- Holds the moving end of a cable-carrying energy chain above the carriage of a robot track.
- Datum: the line through two M10 tapped holes in the flat carriage plate, 136 mm apart across the track.
- The chain's end link is 180 mm wide. Its underside lies 88 mm above the plate. Two M6 screws hold it, 132 mm apart, on a line 86 mm from the datum toward the plate's end.
- The link's body ends 30 mm short of the datum line. The space above the link's underside is taken by the chain, whose cables run on over the datum line, 104 mm or more above the plate.
- Nuts for the M6 screws go on from below, by hand.
- Load: about 200 N along the track, either way, 118 mm above the plate, and 170 N downward at the M6 screws.
- Indoors, brake dust and oil mist.
- 200 a year.

The part joins two level faces 88 mm apart, so one strip folded twice into a Z does it without welding. It is laser-cut from 6 mm S235, 180 mm wide like the chain, and painted.

The foot points away from the chain. Its two 11 mm holes then lie clear of the end link, and a bent key reaches the M10 screws, below the cables, with the chain in place. The shelf points the other way, with two 6.6 mm holes and 82 mm of open height below for the nuts.

The lower fold is loaded most: 200 N × 112 mm plus 170 N × 46 mm is about 30 N m. On a section of 180 × 6 mm that is 28 MPa, so no gusset is needed. The inside bend radius is 9 mm, one and a half thicknesses.

The model, in build123d:

```python
"""Chain bracket. z = 0 is the top of the carriage plate, and x runs across the track from one edge of the strip.
The datum line through the M10 holes lies at y = -150; y grows toward the plate's end."""

from collections import namedtuple
from build123d import *

LINK_W = 180
BRACKET_H, BRACKET_T, BRACKET_L = 88, 6, 170
CLEAR = {3: 3.4, 4: 4.5, 5: 5.5, 6: 6.6, 8: 9, 10: 11, 12: 13.5, 16: 17.5, 20: 22}
UP = (Align.CENTER, Align.CENTER, Align.MIN)
DOWN = (Align.CENTER, Align.CENTER, Align.MAX)
LEAD_IN = 0.5


def frame(origin, z_dir, x_dir):
    return Location(Plane(origin, x_dir=x_dir, z_dir=z_dir))


def facing_x(x, y=0, z=0, way=1):
    return frame((x, y, z), (way, 0, 0), (0, way, 0))


def facing_z(z, x=0, y=0, way=1):
    return frame((x, y, z), (0, 0, way), (1, 0, 0))


def grid(xs, ys):
    return [(x, y) for x in xs for y in ys]


def oblong(x0, x1, y0, y1, r=0):
    return [(x0, y0, r), (x1, y0, r), (x1, y1, r), (x0, y1, r)]


def outline(points, edge=0):
    """A sketch through (x, y) or (x, y, corner radius); edge breaks the square outside corners off the y axis."""
    flat = [Vector(p[0], p[1]) for p in points]
    sense = sum(a.cross(b).Z for a, b in zip(flat, flat[1:] + flat[:1]))
    with BuildSketch(mode=Mode.PRIVATE) as sketch:
        Polygon(*(flat if sense > 0 else flat[::-1]), align=None)
        for k, point in enumerate(points):
            before, after = flat[k] - flat[k - 1], flat[(k + 1) % len(flat)] - flat[k]
            if len(point) > 2 and point[2]:
                fillet(sketch.vertices().sort_by_distance(flat[k])[0], point[2])
            elif edge and point[0] and abs(before.dot(after)) < 1e-6 and before.cross(after).Z * sense > 0:
                chamfer(sketch.vertices().sort_by_distance(flat[k])[0], edge)
    return sketch.sketch


def turned(profile, at=Location(), edge=0, mode=Mode.ADD):
    """Revolves (radius, z) points about the z axis of a frame."""
    revolve(at * Location(Plane.XZ) * outline(profile, edge), Axis.Z.located(at), mode=mode)


def raised(points, height, at=Location(), taper=0, mode=Mode.ADD):
    """Extrudes an outline along the z axis of a frame."""
    extrude(at * outline(points), height, dir=Plane(at).z_dir, taper=taper, mode=mode)


Cut = namedtuple("Cut", "kind at points size depth cored fine pointed", defaults=(0, False, False))
Cut.__doc__ = """A machined feature at points of a frame whose z axis looks out of the piece. A drill, tap, ream, sink (flat
floor), bore (a fit), groove, keyseat or window goes depth below the frame; a face or spigot clears depth above it. size is a diameter or
(length, width); cored is the diameter that is open already, that a spigot keeps, that a countersink has, or that rounds a face's corners;
a pointed hole ends in its drill's cone."""


def machine(cuts):
    """Takes the machined features off the part that is being built."""
    for cut in cuts:
        places = [cut.at * Pos(x, y) for x, y in cut.points]
        if cut.kind in ("bore", "ream"):
            r = cut.size / 2
            tip, above = (0.6 * r, 1) if cut.pointed else (0, 0)
            for at in places:
                turned([(0, -cut.depth - tip), (r, -cut.depth), (r, -LEAD_IN), (r + LEAD_IN + above, above), (0, above)], at, mode=Mode.SUBTRACT)
        elif cut.pointed:
            r = cut.size / 2
            for at in places:
                turned([(0, -cut.depth - 0.6 * r), (r, -cut.depth), (r, 0), (0, 0)], at, mode=Mode.SUBTRACT)
        elif cut.kind == "countersunk":
            r, head = cut.size / 2, cut.cored / 2
            for at in places:
                turned([(0, -cut.depth), (r, -cut.depth), (r, r - head), (head, 0), (0, 0)], at, mode=Mode.SUBTRACT)
        elif cut.kind in ("spigot", "back face"):
            turned(oblong(cut.cored / 2, cut.size / 2, 0, cut.depth if cut.kind == "spigot" else -cut.depth), places[0], mode=Mode.SUBTRACT)
        elif cut.kind == "keyseat":
            with BuildSketch(mode=Mode.PRIVATE) as slot:
                SlotOverall(*cut.size)
            for at in places:
                extrude(at * slot.sketch, -cut.depth, mode=Mode.SUBTRACT)
        elif isinstance(cut.size, tuple):
            (a, b), (corner, floor) = (v / 2 for v in cut.size), (11, -cut.depth) if cut.kind == "window" else (cut.cored / 2, 0)
            raised(oblong(-a, a, -b, b, corner), cut.depth, places[0] * Pos(Z=floor), mode=Mode.SUBTRACT)
        else:
            with Locations(*places):
                Cylinder(cut.size / 2, cut.depth, align=UP if cut.kind == "face" else DOWN, mode=Mode.SUBTRACT)


END_LINK_HOLES = {"outer": grid((27,), (-66, 66)), "inner": grid((64,), (-66, 66))}
BRACKET = [(-BRACKET_L, BRACKET_T / 2), (-110, BRACKET_T / 2), (-110, BRACKET_H - BRACKET_T / 2), (-20, BRACKET_H - BRACKET_T / 2)]
BRACKET_HOLES = grid((150,), (-68, 68))
BRACKET_CUTS = [Cut("drill", facing_z(BRACKET_H, LINK_W / 2) * Rot(Z=-90), END_LINK_HOLES["inner"], CLEAR[6], BRACKET_T),
                Cut("drill", facing_z(BRACKET_T, LINK_W / 2) * Rot(Z=-90), BRACKET_HOLES, CLEAR[10], BRACKET_T)]
path = BRACKET
thickness = BRACKET_T
length = LINK_W
cuts = BRACKET_CUTS

corners = [Vector(*p) for p in path]
ways = [(b - a).normalized() for a, b in zip(corners, corners[1:])]
sides = {1: [], -1: []}
for corner, before, after in zip(corners, ways[:1] + ways, ways + ways[-1:]):
    turn = before.cross(after).Z
    out = Vector(0, 0, 1).cross(before + after if turn else before) * thickness / 2
    for side, points in sides.items():
        point = corner + out * side
        points.append((point.X, point.Y, thickness * (2 - side * turn / 2) * abs(turn)))
with BuildPart() as sheet:
    raised(sides[1] + sides[-1][::-1], length, facing_x(0))
    machine(cuts)

result = sheet.part
```
